Four of these reach under the deck of a pallet and lift the stack; 600 a year. Measure outward from the bay wall's face.

Withdrawn, the tip stands 5 behind the face; it then travels 100 into the bay. The pallet's side is 25 from the wall, at worst 50. Its opening is 100 high, and the finger comes in somewhat below the middle, with a wooden board beneath. Up to 1800 N rests on the finger, possibly right at the tip.

Bronze guides hold it from 8 to 98 out: grooves 22 wide, soles 50.4 apart, wanting 0.2 play at top and bottom. A 20 mm cross bar at 215, finger withdrawn, moves it together with its neighbour. Each finger finds its own place sideways and must then be fixed on the bar, with a tool from behind. A sheet cover lies at 243.5.

The guides fix the section: 20 mm plate, left as rolled on its sides, and 50 high over milled edges. With 1800 N on the first flat spot behind the tip, 91 mm from the guides, the moment is 164 N m and the stress 20 MPa. S355 plate takes that without heat treatment.

I laser-cut the outline with stock on the two running edges and face-mill those to 50. Only they need the 0.2 mm fit.

The length is 230: from the tip at 5 to 235, which leaves 8.5 to the cover. The nose is cut away below, 30 high over 50 long, so a low pallet board does not catch it. On top it is eased by 4 over 12, to slip under the deck.

The bar's hole is 20.25, loose enough for the finger to settle. An M8 thread from the rear end meets it, and a set screw locks the finger there. Zinc plating keeps rust off the sliding edges.

The model, in build123d:

```python
"""Finger. Drawn flat, with the tip at x = 0. The nose is cut away below and eased above, to find the pallet's opening. With stock = 0 this is the finished finger; for the laser-cut blank, stock is what each running edge has left to mill. FINGER_TIP and BAR_Y count from the bay's middle, which lies 425 in front of the wall's face."""

from build123d import *

FINGER_T = 20
FINGER_H = 50
FINGER_L = 230
FINGER_TIP = 430
FINGER_NOSE, FINGER_LEAD, FINGER_HOLE = (50, 30), (12, 4), 20.25
BAR_D = 20
BAR_Y = 640
FINGER_GRUB_L = FINGER_TIP + FINGER_L - BAR_Y - BAR_D / 2
stock = 0

half = FINGER_H / 2 + stock
(under, rise), (over, drop) = FINGER_NOSE, FINGER_LEAD
with BuildPart() as finger:
    with BuildSketch():
        Polygon((0, rise - FINGER_H / 2), (under * (1 + stock / rise), -half), (FINGER_L, -half), (FINGER_L, half), (over * (1 + stock / drop), half), (0, FINGER_H / 2 - drop), align=None)
        with Locations((BAR_Y - FINGER_TIP, 0)):
            Circle(FINGER_HOLE / 2, mode=Mode.SUBTRACT)
    extrude(amount=FINGER_T / 2, both=True)
    with Locations(Plane.YZ.offset(FINGER_L)):
        Hole(8 / 2, FINGER_GRUB_L + BAR_D / 2)  # M8

result = finger.part
```
